Each indoor model car needs one of these to carry its left front wheel's knuckle and let it rise and fall; that makes 100 a year. From the pivot, an M2 screw lying lengthwise, in the plane of the front axle: the arm runs between faces 5 mm ahead and 3.2 mm behind, and holds an upright M2 kingpin 2.3 mm ahead and 18.2 mm outward, which is screwed through a knuckle 6.2 mm high and turns with it; the knuckle's top lies 4.5 mm above the pivot. A 5 mm coil spring of 0.5 mm wire, lying across the car 12 mm up and 0.9 mm ahead, pushes outward on it at 4.3 mm out with up to 1.4 N; a hood wall stands 6.4 mm out above 7.7 mm, under a roof sloping from 14 to 16 mm. It swings 3.2° up, against a spine 4.1 mm out at 4 mm up that leans in to 3.8 mm out at 8.7 mm up, and 1.3° down, onto a floor edge 10.3 mm out and 5.7 mm down. It clears a steering bar 5 mm behind, whose eye reaches forward to 1.6 mm behind, comes in to 9.4 mm out and stands 0.4 mm above the pivot, and takes 38 N rearward and 29 N outward at the kingpin.

A knock bends the arm rearward, so it needs depth along the car and a material that gives before it cracks. I print it solid in PETG on its front face. The prongs then bend along the layers.

It is a fork, which holds the kingpin above and below the knuckle. The upper prong is 2.3 mm thick and the lower 3.5 mm, and both taper toward the kingpin. At their roots 38 N acts 9.9 mm away, and the two together see about 10 MPa. The lower prong ends 1 mm behind the axle plane, ahead of the steering bar.

The hub is 7.8 mm long, leaving 0.2 mm at each end. Pivot and kingpin holes are drilled 2.05 mm, so that the arm turns freely on its M2 pivot screw, and the M2 kingpin in the arm.

A finger 1.5 mm thick stands up inside the hood, with a small spigot to keep the spring in place. The flat underside meets the floor's edge on droop. A raised ring under the upper prong gives the knuckle a small bearing face.

CAD program (CadQuery, mm):

```python
"""Left arm."""

import cadquery as cq

END_GAP = 0.2  # height of the ring under the upper prong
LEAD_IN = 0.3
M2_PIVOT = 2.05  # drilled; turns on an M2 screw
FLOOR_LOW = 4.5
NOSE_X = -11
NOSE_W = 22
NOSE_WALL = 1.4
HOOD_TOP = 28.4
HOOD_CREASE_X = 7.2
HOOD_NOSE_Z = 23.9
PIVOT_Y, PIVOT_Z, ARM_HUB_R = 3.2, 10, 2.6  # level with the steering bar's eyes, so that a bump doesn't steer
ARM_FRONT, ARM_REAR, ARM_TOP = -4.8, 3, 17
KINGPIN_X, KINGPIN_Y = -2.3, 21.4
PRONG_R = KINGPIN_X - ARM_FRONT
UPPER_PRONG_Z, LOWER_PRONG_TOP, LOWER_PRONG_REAR = 14.7, 8, 1
ARM_WEB_Y, ARM_WEB_OUT = 6, 11.5
FINGER_IN, FINGER_OUT, FINGER_GAP = 7.5, 9, 0.6  # each arm's finger stands up under the hood and presses its spring inward
SPRING_X, SPRING_Z = (ARM_FRONT + ARM_REAR) / 2, 22
SPIGOT_D = 3.6
FINGER_SPIGOT = 1.2


def level(z):
    return cq.Workplane("XY", origin=(0, 0, z))


def side_view(y):
    """Sketch plane with x and z; it extrudes toward the car's left."""
    return cq.Workplane("XZ", origin=(0, y, 0))


def end_view(x):
    """Sketch plane with y and z; it extrudes rearward."""
    return cq.Workplane("YZ", origin=(x, 0, 0))


def block(xs, ys, zs):
    """A box between two values on each axis."""
    size = [abs(b - a) for a, b in (xs, ys, zs)]
    return cq.Workplane("XY").box(*size).translate(tuple(sum(ends) / 2 for ends in (xs, ys, zs)))


def roof(x):
    """Height of the hood's sloping top."""
    return HOOD_NOSE_Z + (HOOD_TOP - HOOD_NOSE_Z) * (x - NOSE_X) / (HOOD_CREASE_X - NOSE_X)


def make_right_arm():
    """Origin: on the pivot, in the plane of the front axle."""
    tip = (KINGPIN_X, KINGPIN_Y - PIVOT_Y)
    root, web_in, web_out, finger_in, finger_out = (y - PIVOT_Y for y in (NOSE_W / 2, ARM_WEB_Y, ARM_WEB_OUT, FINGER_IN, FINGER_OUT))
    top, upper, lower, bottom = (z - PIVOT_Z for z in (ARM_TOP, UPPER_PRONG_Z, LOWER_PRONG_TOP, FLOOR_LOW))
    length = ARM_REAR - ARM_FRONT

    fork = (
        end_view(ARM_FRONT)
        .polyline([(0, -ARM_HUB_R), (web_in, bottom), (tip[1] + PRONG_R, bottom), (tip[1] + PRONG_R, lower), (web_out, lower), (web_out, upper),
                   (tip[1] + PRONG_R, upper), (tip[1] + PRONG_R, top), (finger_in, top), (finger_in, ARM_HUB_R), (0, ARM_HUB_R)])
        .close()
        .extrude(length)
        .edges("|X")
        .filter(lambda e: abs(e.Center().y - web_out) < 0.01)
        .fillet(1.5)
        .union(end_view(ARM_FRONT).circle(ARM_HUB_R).extrude(length))
        .cut(end_view(ARM_FRONT).circle(M2_PIVOT / 2).extrude(length))
    )

    # the prongs taper to the kingpin
    plan = (
        level(bottom)
        .polyline([(ARM_FRONT, -PIVOT_Y), (ARM_REAR, -PIVOT_Y), (ARM_REAR, root), (KINGPIN_X + PRONG_R, tip[1]), (ARM_FRONT, tip[1])])
        .close()
        .extrude(top - bottom)
        .union(level(bottom).center(*tip).circle(PRONG_R).extrude(top - bottom))
    )

    arm = (
        fork.intersect(plan)
        .cut(block((LOWER_PRONG_REAR, ARM_REAR), (web_out, tip[1]), (bottom, 0)))  # clears the steering bar
        .union(level(upper).center(*tip).circle(PRONG_R - 0.1).extrude(-END_GAP))  # the knuckle bears on it
        .cut(level(bottom).center(*tip).circle(M2_PIVOT / 2).extrude(top - bottom))
    )

    finger = (
        side_view(finger_out)
        .polyline([(ARM_FRONT, top), (ARM_REAR, top), *[(x, roof(x) - NOSE_WALL - FINGER_GAP - PIVOT_Z) for x in (ARM_REAR, ARM_FRONT)]])
        .close()
        .extrude(finger_out - finger_in)
    )
    spigot = cq.Solid.makeCone(
        SPIGOT_D / 2, SPIGOT_D / 2 - LEAD_IN, FINGER_SPIGOT,
        pnt=cq.Vector(SPRING_X, finger_in, SPRING_Z - PIVOT_Z), dir=cq.Vector(0, -1, 0),
    )
    return arm.union(finger).union(cq.Workplane(obj=spigot))


result = make_right_arm().mirror("XZ")
```
